- Job: disposable tip that carries 20-300 µL of visible liquid on a hand pipette. 100 million a year.
- Datum: top face; depths run down.
- Cone: 4.75 mm at its end, 2° a side, seated 7 mm deep. Standard seat 5.2 mm at the datum, narrowing 0.07 mm per mm for 10 mm; 0.04 mm diametral press. Seat with 35 N at most, eject with 20 N.
- Ejector sleeve: 6.0 mm bore, pushes on the top face.
- Tray: 5.1 mm holes, 9 mm pitch, 19 mm of room above its face, 42 mm below. It takes a 50 N push.
- The end sees 0.5 N sideways and reaches 34 mm into 5.5 mm tubes.
- At 300 µL, keep 5 mm of air under the cone. Show 50, 100, 150 and 200 µL.
- Water, ethanol, bleach; autoclave at 121 °C.
- Thinnest wall the maker fills: 0.25 mm.

Gripping softly and standing a 50 N push pull the wall in opposite directions, so each zone gets its own thickness. Clear medical polypropylene, a random copolymer of at most 1100 MPa stiffness, is injection moulded, bears the autoclave and is the only spring.

Beads at 0.9 and 5.2 mm depth touch the cone together, so it seals and resists rocking. Six flutes thin the collar to 0.27 mm between them. Their floors lie inside the band below, which costs two side jaws.

The seat is too wide for the tray hole, so the shoulder sits under it, at 16.8 mm, stepping from 5.5 to 4.8 mm. It bears 50 N / 3.3 mm² = 15 MPa.

Below it, 316 µL of room leaves 11 mm of air over a full sample. Small inward steps mark the volumes and still draw from an unsplit cavity. The 0.5 mm orifice with 0.25 mm walls gives a 1.0 mm end.

The copolymer is chosen for ejection. A stiffer polypropylene of 1400 MPa would need an estimated 15 N, but 23 N at high friction, a miss by 3 N. Grip follows stiffness, so at 1100 MPa the estimate is 15 N × 1100 / 1400 = 12 N, and high friction gives 23 N × 1100 / 1400 = 18 N, with the same seat and press. Such grades yield near 25 MPa, still above the shoulder's 15 MPa.

The part in CadQuery (millimetres):

```python
"""Tip. The origin is at the centre of its lower end, Z up; the datum, its top face, is at Z = 55."""

import math

import cadquery as cq

LENGTH = 55
DRAFT = 0.04  # on the diameter for each mm (1.1° a side), at rim and band
RIM_D, RIM_H, RIM_R = 6.9, 0.4, 0.15  # the pipette's ejector presses on this lip
COLLAR_TOP_D, COLLAR_D, COLLAR_DEPTH = 6.7, 6.6, 4.5  # from here the collar rounds in to the band
BAND_D, BAND_TOP, BAND_DEPTH = 6.0, 5.7, 6.3
SLEEVE_D = 5.9
SHOULDER_D, SHOULDER_DEPTH = 5.5, 16.8  # its flat face takes the mounting push into the tray
BARREL_TOP_D, BARREL_END_D, BARREL_DEPTH = 4.8, 4.0, 43.5
MARKS = [(26.1, 0.05), (30.6, 0.02), (35.6, 0.05), (41.1, 0.04)]  # depth and step, at 200, 150, 100 and 50 µL
STEP_H = 0.1
NOSE_D, NOSE_DEPTH = 2.5, 48  # the end cone's hollow flank runs straight from here
END_D = 1.0
FLUTES = 6
FLUTE_TOP_D, FLUTE_D, FLUTE_DEPTH = 6.3, 5.6, 4.6  # across opposite floors, under the rim and at their deepest
FLUTE_R, FLUTE_END_R = 9, 2.5  # the dish's radius across the flute, and where it rises at the lower end
SEAT_D = 5.2  # for random copolymer PP of at most 1100 MPa; a stiffer one can grip too hard to eject
SEAT_TAPER = 0.07
SEAT_DEPTH = 10
BEADS = [0.9, 5.2, 8.3]  # depths; only a longer cone reaches the third
BEAD_H, BEAD_W = 0.08, 0.6  # the wall stands back by this height, and is that much thinner
MOUTH_D, LEAD_IN = 5.8, 0.5
BARREL_TOP_WALL, BARREL_END_WALL, NOSE_WALL, ORIFICE_D = 0.33, 0.39, 0.32, 0.5


def at(d, depth):
    """The point of the half section on diameter d, so far below the rim."""
    return d / 2, LENGTH - depth


def bore(depth, height=0):
    """The point of the collar's bore so far below the rim, or the crest of a bead of that height."""
    return at(SEAT_D - SEAT_TAPER * depth + 2 * (BEAD_H - height), depth)


def barrel():
    """The barrel's outline: one even taper that steps in at each graduation."""
    taper = (BARREL_TOP_D - BARREL_END_D - 2 * sum(step for _, step in MARKS)) / (BARREL_DEPTH - SHOULDER_DEPTH)
    points, stepped = [at(BARREL_TOP_D, SHOULDER_DEPTH)], 0
    for depth, step in MARKS:
        d = BARREL_TOP_D - taper * (depth - SHOULDER_DEPTH) - stepped
        points += [at(d, depth), at(d - 2 * step, depth + STEP_H)]
        stepped += 2 * step
    return points + [at(BARREL_END_D, BARREL_DEPTH)]


def make_outside():
    """The tip before it is hollowed, which is also the shape that the mould's cavity and jaws enclose."""
    # Rim, collar, band and sleeve
    body = (
        cq.Workplane("XZ")
        .moveTo(*at(0, 0))
        .lineTo(*at(RIM_D - DRAFT * RIM_H, 0))
        .lineTo(*at(RIM_D, RIM_H))
        .lineTo(*at(COLLAR_TOP_D, RIM_H))
        .lineTo(*at(COLLAR_D, COLLAR_DEPTH))
        .tangentArcPoint(at(BAND_D, BAND_TOP), relative=False)
        .lineTo(*at(BAND_D - DRAFT * (BAND_DEPTH - BAND_TOP), BAND_DEPTH))
        .lineTo(*at(SLEEVE_D, BAND_DEPTH + STEP_H))
        .lineTo(*at(SHOULDER_D, SHOULDER_DEPTH))
        .lineTo(*at(0, SHOULDER_DEPTH))
        .close()
        .revolve(360, (0, 0), (0, 1))
        .faces(">Z").edges().fillet(RIM_R)
    )

    # End cone and graduated barrel
    lower = (
        cq.Workplane("XZ")
        .moveTo(*at(0, LENGTH))
        .lineTo(*at(END_D, LENGTH))
        .lineTo(*at(NOSE_D, NOSE_DEPTH))
        .tangentArcPoint(at(BARREL_END_D, BARREL_DEPTH), relative=False)
    )
    for point in barrel()[-2::-1]:
        lower = lower.lineTo(*point)
    lower = lower.lineTo(*at(0, SHOULDER_DEPTH)).close().revolve(360, (0, 0), (0, 1))
    body = body.union(lower)

    # Flutes, one of them facing the front
    dish = FLUTE_D / 2 + FLUTE_R
    end, middle = [
        at(FLUTE_D + 2 * FLUTE_END_R * (1 - math.cos(a)), FLUTE_DEPTH + FLUTE_END_R * math.sin(a))
        for a in (math.radians(45), math.radians(22.5))
    ]
    flute = (
        cq.Workplane("YZ")
        .moveTo(dish, end[1])
        .lineTo(*end)
        .threePointArc(middle, at(FLUTE_D, FLUTE_DEPTH))
        .tangentArcPoint(at(FLUTE_TOP_D, RIM_H), relative=False)
        .lineTo(dish, LENGTH - RIM_H)
        .close()
        .revolve(360, (dish, 0), (dish, 1))
    )
    for i in range(FLUTES):
        body = body.cut(flute.rotate((0, 0, 0), (0, 0, 1), i * 360 / FLUTES))
    return body


# Orifice, room for the sample, seat with its beads, and lead-in
hollow = (
    cq.Workplane("XZ")
    .moveTo(*at(0, LENGTH))
    .lineTo(*at(ORIFICE_D, LENGTH))
    .lineTo(*at(NOSE_D - 2 * NOSE_WALL, NOSE_DEPTH))
    .tangentArcPoint(at(BARREL_END_D - 2 * BARREL_END_WALL, BARREL_DEPTH), relative=False)
    .lineTo(*at(BARREL_TOP_D - 2 * BARREL_TOP_WALL, SHOULDER_DEPTH))
    .lineTo(*bore(SEAT_DEPTH))
)
for depth in reversed(BEADS):
    hollow = (
        hollow.lineTo(*bore(depth + BEAD_W / 2))
        .threePointArc(bore(depth, BEAD_H), bore(depth - BEAD_W / 2))
    )
hollow = (
    hollow.lineTo(*bore(LEAD_IN))
    .lineTo(*at(MOUTH_D, 0))
    .lineTo(*at(0, 0))
    .close()
    .revolve(360, (0, 0), (0, 1))
)

result = make_outside().cut(hollow)
```
